A 260 kg electrical cabinet stands on a welded steel channel base and is anchored to a dry hall floor. We need the piece at each foot that rests on the floor and takes the anchor.

Measure outward from the outer face of the channel's web.
- The channel's lower flange runs 40 mm inward from there and rests on this piece.
- The M12 floor anchor stands 73 mm outward.
- Two upright ribs, each 5 mm thick, brace the piece against the web. They run 88 mm outward with 78 mm clear between them, centred on the anchor.

On an uneven floor two feet may carry everything: 260 × 9.81 / 2 = 1275 N each, perhaps packed up only at the anchor.

Stay within 150 mm of the web. People walk past the front feet. We build 480 a year.

The ribs give the stiffness, so a flat plate is enough. It is laser cut from 5 mm S235, which welds readily to channel and ribs, and is powder coated with the base.

It is 88 mm wide, flush with the ribs' outer faces, and 135 mm long. Of that, 40 mm lies under the full width of the flange, so the weight passes straight to the floor. The other 95 mm reaches out to the anchor, where it can be drilled and tightened with the cabinet in place.

The 14 mm hole gives an M12 anchor 1 mm each way if its drilling wanders. The plate ends 22 mm beyond the hole's axis, which leaves 10 mm outside a 24 mm washer.

Packed up at the anchor, the plate bends between the ribs: 1275 × 78 / 4 = 24,900 N mm. On the 81 mm of plate beside the hole that gives about 74 MPa.

The corners are rounded by 6 mm for passing feet. The rounding starts 89 mm out, just past the ribs.

CAD program (CadQuery, mm):

```python
"""Foot plate."""

import cadquery as cq

FOOT_W = 88
FOOT_REACH = 95
FOOT_T = 5
ANCHOR_D, ANCHOR_REACH = 14, 73
CHANNEL_W = 40

result = (
    cq.Workplane("XY")
    .box(FOOT_W, FOOT_REACH + CHANNEL_W, FOOT_T, centered=(True, False, False))
    .translate((0, -FOOT_REACH, 0))
    .edges("|Z")
    .fillet(6)
    # M12 floor anchor
    .cut(cq.Workplane("XY").center(0, -ANCHOR_REACH).circle(ANCHOR_D / 2).extrude(FOOT_T))
)
```
